A mobile robot of 138 kg carries a laser scanner upside down at each of two corners. Something must shield the scanner's underside from knocks and grounding.

Datum: the axis and lower end face of the nearest chassis post.
- The post is mild steel, 30 mm in diameter, and rises from the datum. A caster head 52 mm across is bolted against its end face, so nothing may stand below that face.
- The scanner's axis is 85 mm further out along the robot and 32 mm further out across it.
- The scanner's lower face is 10 mm above the datum. Its body is 98 mm across at most.
- Nothing may reach more than 55 mm from the scanner's axis on the outer side.
- Load: a quarter of the robot's weight, 340 N, upward under the scanner's axis. The scanner must not be touched.
- The laser looks out from 28 mm above the datum upward; keep that clear.
- Indoor use, 600 a year.

The guard has to hang from one post and reach 91 mm to the scanner's axis, so it is a cantilever. A flat plate does this with no bending. I laser cut it from 6 mm mild steel, which welds to the post.

A disc of 49 mm radius covers the full width of the scanner body and stays inside the 55 mm limit. An arm 46 mm wide joins it to the post, which passes through a 30.3 mm hole. The underside lies flush with the post's end, so the caster head still seats flat.

From post face to scanner axis the lever is 76 mm. 340 N gives 26 Nm, and 46 x 6² / 6 = 276 mm³ brings that to 93 MPa, well under the steel's 235. The plate bends about 0.3 mm there. Its top is 6 mm up and the scanner starts at 10, so 4 mm of air remains.

The part in CadQuery (millimetres):

```python
"""Scanner guard.

The origin is on the floor under the robot's middle, with x along the robot and z up.
The brief's datum, the post's axis and lower end face, is at (305, 203, 146).
"""

import math

import cadquery as cq

SCANNER_X = 390
SCANNER_Y = 235
CASTER_X = 305
CASTER_Y = 203
CASTER_TOP = 146
GUARD_R, GUARD_T = 49, 6
POST_D = 30

dx, dy = SCANNER_X - CASTER_X, SCANNER_Y - CASTER_Y
arm_w = POST_D + 16

result = (
    cq.Workplane("XY", origin=(0, 0, CASTER_TOP))
    .moveTo(SCANNER_X, SCANNER_Y)
    .circle(GUARD_R)
    .extrude(GUARD_T)
    .moveTo((SCANNER_X + CASTER_X) / 2, (SCANNER_Y + CASTER_Y) / 2)
    .slot2D(math.hypot(dx, dy) + arm_w, arm_w, math.degrees(math.atan2(dy, dx)))
    .extrude(GUARD_T)
    .moveTo(CASTER_X, CASTER_Y)
    .circle(POST_D / 2 + 0.15)
    .extrude(GUARD_T, combine="cut")
)
```
